Corners and wall edges are out of the main roller's reach; a flat spinning brush has to flick that dirt inward. Design its hub and the holders for its bristles.

Heights are from the floor, on the brush's axis. The motor's 4 mm shaft comes down to 9.6 mm. It has a flat 1.5 mm from its axis and an M2 thread in its end. Around it the robot's floor has a 25 mm recess whose roof is at 19 mm. Through the roof the motor's 7 mm boss comes down to 18.6 mm, and the heads of its two screws, 5.6 mm wide and 8.5 mm to either side of the axis, hang down to 16.6 mm. Below 9 mm there is free room to a radius of 60 mm.

Three bought nylon tufts, 32 mm long with a root 2.3 mm square, must reach a radius of 71 mm. The brush turns at 180 rpm with 0.03 N m, at most 0.08. It hits walls and chair legs all day, and users replace it. 60,000 a year for new robots.

Constant knocks decide the material: moulded TPU arms fold back along a wall where rigid ones would pass the blow to the gear motor.

Three arms reach a radius of 50 mm and are 5.2 mm wide and 4 mm high. A channel along each underside, 2.6 mm wide and deep, takes the last 10 mm of a tuft in glue. The channels are level, so a straight tuft would pass 2.9 mm above the floor and sweep nothing off it. So the tufts are ordered with a downward bend of 14°, heat-set into the nylon 10 mm from the root, where they leave the arm. Their free 22 mm then drop 5.3 mm, which brings even the top bristles, at 5.2 mm, down to the floor, and end at 71 mm. The square root fits its channel any way round, so each tuft is glued in with its bend toward the channel's open side.

The hub has a D-shaped bore for the shaft's flat, so torque does not depend on the screw. An M2 screw from below holds a 1.6 mm floor against the shaft's end, and one screwdriver changes the brush. The underside is dished round the screw, which keeps its head off the floor. A sleeve rises to 17.6 mm, inside the recess, 1 mm short of the motor's boss and 1.9 mm clear of the screw heads.

All shapes draw along the axis, so the mould needs no slides.

The model, in CadQuery:

```python
"""Side brush. Its arms are soft, and fold back along a wall."""

import math
import cadquery as cq

BRUSH_SEAT = 21

BRUSH_ARM = 50
BRUSH_Z = 2.6


def arms(x0, x1, width, height, draft):
    """Three drafted bars, from x0 to x1 along their radii, standing on BRUSH_Z."""
    return (
        cq.Workplane("XY", origin=(0, 0, BRUSH_Z))
        .polarArray((x0 + x1) / 2, 0, 360, 3)
        .rect(x1 - x0, width)
        .extrude(height, taper=draft)
    )


def brush_channels():
    """Level: the tufts are bought with a set bend of 14 degrees, which takes them down to the floor."""
    return arms(12, BRUSH_ARM + 0.4, 2.6, 2.6, 3)


hub = (
    cq.Workplane("XZ")
    .polyline([
        (0, BRUSH_Z + 5.4), (4.6, BRUSH_Z + 5.4), (9.6, BRUSH_Z + 3.6),
        (10, BRUSH_Z), (12, BRUSH_Z), (11.4, BRUSH_Z + 5),
        (4, BRUSH_Z + 7.4), (3.8, BRUSH_SEAT - 3.4), (0, BRUSH_SEAT - 3.4),
    ])
    .close()
    .revolve(360, (0, 0), (0, 1))
)

# D-shaped shaft socket
flat = 1.5
half = math.sqrt(2**2 - flat**2)
socket = (
    cq.Workplane("XY", origin=(0, 0, BRUSH_SEAT - 11.4))
    .moveTo(flat, -half)
    .threePointArc((-2, 0), (flat, half))
    .close()
    .extrude(11.4)
)

screw_hole = (
    cq.Workplane("XY", origin=(0, 0, BRUSH_Z))
    .circle(2.2 / 2)
    .extrude(BRUSH_SEAT - BRUSH_Z)
)

brush = (
    hub
    .union(arms(10.6, BRUSH_ARM, 5.2, 4, 2))
    .cut(brush_channels())
    .cut(socket)
    .cut(screw_hole)
)

result = brush
```
